What moves a CNC router's carriage sideways is a lead screw driven by a stepper motor, through an M12 x 1.75 plastic nut. It turns at up to 571 rpm and thrusts 210 N, 430 N when stalled.

It runs in two ball bearings of 8 x 22 x 7 mm, seated in plywood that can swell or shrink by a millimetre; their facing sides are 413.2 mm apart. The bearing at the motor must hold the screw both ways, the other only steadies it. From the first bearing's inner side, a coupling with a 6 mm bore begins 18.3 mm outward, and its set screw bites 3.5 mm further on. The nut stays at least 25 mm from that bearing. The screw must be held still from inside while it is secured; 200 a year.

Buckling and whirling come first, on a 9.85 mm thread root over 413 mm. Euler's load is π² E I / L² = 5,600 N against 430 N, and the first whirling speed is about 7,000 rpm, so M12 in C45 steel is ample. The thread is rolled, then the ends are turned.

At the motor end the thread stops at a shoulder for the bearing's inner ring. An 8 mm journal follows, then a relief, then an M8 thread that starts 0.5 mm beyond the bearing, so a lock nut can clamp the ring. The last 6.5 mm is a 5.98 mm pin with a flat, which the coupling's set screw meets squarely.

The far journal is 7.98 mm and slides in its bearing. The thread is 411.7 mm long and ends 1.5 mm short of that bearing, so the plywood can move without loading the screw.

Two flats, 10 mm across, are milled 6 to 14 mm inside the shoulder. A spanner holds the screw there, where the nut never comes.

CAD program (FreeCAD, mm):

```python
"""X screw."""

import FreeCAD as App
import Part
from FreeCAD import Vector

PLY = 12
LEAD_IN = 0.5
GANTRY_INSIDE = 408
SCREW_D = 12
BEARING = (8, 22, 7)  # 608
BEARING_PROUD = 0.2  # the locating bearing stands out of its pocket, so that the retainer always clamps it
BEARING_POCKET = BEARING[2] - BEARING_PROUD
END_FLOAT, STEADY_D = 1.5, 7.98  # the far journal slides in its bearing as the frame moves
JOURNAL_D, JOURNAL_LENGTH, RELIEF_D, RELIEF_WIDTH, STUB_END = BEARING[0], 5.5, 6.2, 2, 18
PIN_D, PIN_END, PIN_FLAT, PIN_FLAT_LENGTH, THREAD_CHAMFER = 5.98, 24.5, 2.5, 6, 1
SPANNER_FLATS, SPANNER_Z, SPANNER_LENGTH = 10, -10, 8  # they hold the screw while its lock nut is tightened
X_THREAD = GANTRY_INSIDE + PLY - BEARING_POCKET - END_FLOAT


def turned(profile):
    """The half section of a round piece, from (radius, height) corners."""
    points = [Vector(x, 0, z) for x, z in profile]
    return Part.Face(Part.makePolygon(points + points[:1]))


thread = X_THREAD

r, journal, tail = SCREW_D / 2, JOURNAL_D / 2, -thread - END_FLOAT - BEARING[2]
section = turned([(0, tail), (STEADY_D / 2 - LEAD_IN, tail), (STEADY_D / 2, tail + LEAD_IN), (STEADY_D / 2, -thread), (r - THREAD_CHAMFER, -thread), (r, -thread + THREAD_CHAMFER),
                  (r, -THREAD_CHAMFER), (r - THREAD_CHAMFER, 0), (journal, 0), (journal, JOURNAL_LENGTH), (RELIEF_D / 2, JOURNAL_LENGTH), (RELIEF_D / 2, JOURNAL_LENGTH + RELIEF_WIDTH),
                  (journal, JOURNAL_LENGTH + RELIEF_WIDTH), (journal, STUB_END - THREAD_CHAMFER), (PIN_D / 2, STUB_END),
                  (PIN_D / 2, PIN_END - LEAD_IN), (PIN_D / 2 - LEAD_IN, PIN_END), (0, PIN_END)])
screw = section.revolve(Vector(0, 0, 0), Vector(0, 0, 1), 360)
screw = screw.cut(Part.makeBox(PIN_D, PIN_D, PIN_FLAT_LENGTH, Vector(PIN_FLAT, -PIN_D / 2, PIN_END - PIN_FLAT_LENGTH)))
for s in (-1, 1):
    x = s * (SPANNER_FLATS + SCREW_D) / 2
    screw = screw.cut(Part.makeBox(SCREW_D, SCREW_D, SPANNER_LENGTH,
                                   Vector(x - SCREW_D / 2, -SCREW_D / 2, SPANNER_Z - SPANNER_LENGTH / 2)))

result = screw.removeSplitter()
Part.show(result)
```
